Two motor leads, each 2.1 mm thick, leave a robot's wrist through its hollow pivot and then lie in a loose coil. The wrist swings 125° each way. We need a guide that turns with the wrist, grips the leads and carries the coil.

Origin: the pivot's axis (y, outward from the arm's centre plane); x aft, z up. The wrist offers a web from y = 13.2 to 17. It fills the half of the opening forward of x = 1.2 and has an M2.5 thread at x = -3, z = 0. The leads come up through the other half at x = 5.5, z = ±3.

The pivot is a fixed tube with a 20 mm bore. Its flange, 42 across, and the screws on it end at y = 37.7. A cover closes the space at y = 45.5, and the coil needs about 5 mm of height under it. The leads must not pull at the motor or rub on the tube. 150 a year.

The shape is a column with slits, a window and a thin overhanging disc, which would need a mould with slides. At 150 a year it is printed in PA12, which is also tough enough to pinch a lead without cutting it.

The column is 19 mm across, so it turns in the 20 mm tube with 0.5 mm all round. Its aft side is open from x = 3 on, where the leads run up. Between y = 21 and 32 it is a full round with two slits 1.9 mm wide. The 2.1 mm leads are pressed into these and held over 11 mm, so the coil's movement doesn't reach the motor.

On top sits a disc 48 mm across, from y = 38.2 to 39.4. It clears the screw heads by 0.5 mm and leaves 6.1 mm under the cover for the coil. A window in it lets the leads out.

One M2.5 screw, deep in the column, holds the guide. A lip 3 mm long hangs over the web's straight edge with 0.1 mm of play and stops it from turning.

The part in FreeCAD (millimetres):

```python
"""Wrist cable guide."""

import FreeCAD as App
import Part
from FreeCAD import Vector

LEFT = Vector(0, -1, 0)
RIGHT = Vector(0, 1, 0)

CLEARANCE = {2: 2.3, 2.5: 2.9, 3: 3.4, 4: 4.5, 5: 5.5, 8: 9}
STUB_BORE = 20

PIGTAIL_Z = (3, -3)
WRIST_WEB, GUIDE_SCREW_X = (1.2, 13.2, 17), -3  # a web spans the front half of the wrist's opening and carries the cable guide: its edge's x, from y, to y
GUIDE_FOOT, GUIDE_GRIP, GUIDE_LIP = WRIST_WEB[2], 4.4, 3  # the lip hangs over the web's edge, and keys the guide
GUIDE_D, GUIDE_DISC, GUIDE_BAND, GUIDE_WINDOW = STUB_BORE - 1, (48, 38.2, 39.4), (21, 32), (3, 10, 22)  # the disc: diameter, from y, to y; the window: from x, length, width
PIGTAIL_X, PIGTAIL_SLIT = 5.5, 1.9

disc, low, top = GUIDE_DISC

# stem and disc, with the window through both
guide = Part.makeCylinder(GUIDE_D / 2, top - GUIDE_FOOT, Vector(0, GUIDE_FOOT, 0), RIGHT)
guide = guide.fuse(Part.makeCylinder(disc / 2, top - low, Vector(0, low, 0), RIGHT))
window_x, window_length, window_width = GUIDE_WINDOW
window = Part.makeBox(window_length, top - GUIDE_FOOT, window_width,
                      Vector(window_x, GUIDE_FOOT, -window_width / 2))
window = window.makeFillet(1, [e for e in window.Edges if e.BoundBox.YLength > 1])
guide = guide.cut(window).removeSplitter()

# band with the slits for the pigtails
band_low, band_top = GUIDE_BAND
band = Part.makeCylinder(GUIDE_D / 2, band_top - band_low, Vector(0, band_low, 0), RIGHT)
for z in PIGTAIL_Z:
    band = band.cut(Part.makeBox(GUIDE_D, band_top - band_low, PIGTAIL_SLIT,
                                 Vector(PIGTAIL_X - PIGTAIL_SLIT / 2 - 0.1, band_low, z - PIGTAIL_SLIT / 2)))

# lip
lip_x = WRIST_WEB[0] + 0.1
lip = Part.makeBox(window_x - lip_x, GUIDE_LIP, GUIDE_D - 2,
                   Vector(lip_x, GUIDE_FOOT - GUIDE_LIP, -(GUIDE_D - 2) / 2))
guide = guide.multiFuse([band, lip]).removeSplitter()

# counterbored screw hole
screw = Vector(GUIDE_SCREW_X, top, 0)
guide = guide.cut(Part.makeCylinder(CLEARANCE[2.5] / 2, top - GUIDE_FOOT, screw, LEFT))
guide = guide.cut(Part.makeCylinder(5 / 2, top - GUIDE_FOOT - GUIDE_GRIP, screw, LEFT))

result = guide.removeSplitter()
Part.show(result)
```
